Two 8.4 kg battery packs stand side by side in each bay of a transport drone, 26 mm apart. Their electrical contacts are on the outer faces, so neither pack may lean inward and lose contact. Please design what stands between them.

Heights count from the packs' undersides. The facing sides are flat from 5 mm up to 36 mm, where a guide rib starts on each. At 224 mm each pack passes an opening in the deck, which holds it there with 0.5 mm of play on every side. The bay's two sheet-metal side webs are 1.5 mm thick and 149 mm apart, and can be reached from outside the bay. They must not spread either.

Packs are lowered and lifted past your part at every battery change, often wet. Allow for 1 g sideways, which is 82 N from one pack. There are four bays in a craft and we build 40 craft a year.

A round bar across the bay does both jobs: it fills the gap between the packs and ties the webs together.

At 25 mm diameter it leaves 0.5 mm to each pack, as the deck does above, so a pack drops in freely yet, held at both heights, can hardly lean. Set 19 mm above the packs' undersides, it spans 6.5 to 31.5 mm, on the flat part of the sides and below the ribs. Its round top leads a descending pack into place.

I choose acetal because pack housings rub on it at every change: it slides well, takes up little water and does not scratch them. The 82 N is slight for a bar this thick.

It is sawn to 149 mm from stock rod ground to 25 mm; plain extruded rod runs some tenths over, which would eat into the packs' play. Each end has an M5 thread 14 mm deep for a bolt through the web, so the bar both spaces the webs and holds them in.

The part in CadQuery (millimetres):

```python
"""Pack buffer. Lies level between a bay's two packs and keeps them on their contacts. Drawn upright, with one end at z = 0"""

import cadquery as cq

JOIST_W = 20
JOIST_PITCH = 172
PACK = 148
PACK_Y = 87
BAY_W = JOIST_PITCH - JOIST_W
HANGER_T = 1.5
TIE_TAP = 14
TIE_L = BAY_W - 2 * HANGER_T
BUFFER_D = 2 * PACK_Y - PACK - 1

d = BUFFER_D

rod = (
    cq.Workplane("XY")
    .circle(d / 2)
    .extrude(TIE_L)
    .faces(">Z")
    .workplane()
    .hole(2 * 2.5, TIE_TAP)
    .faces("<Z")
    .workplane()
    .hole(2 * 2.5, TIE_TAP)
)

result = rod
```
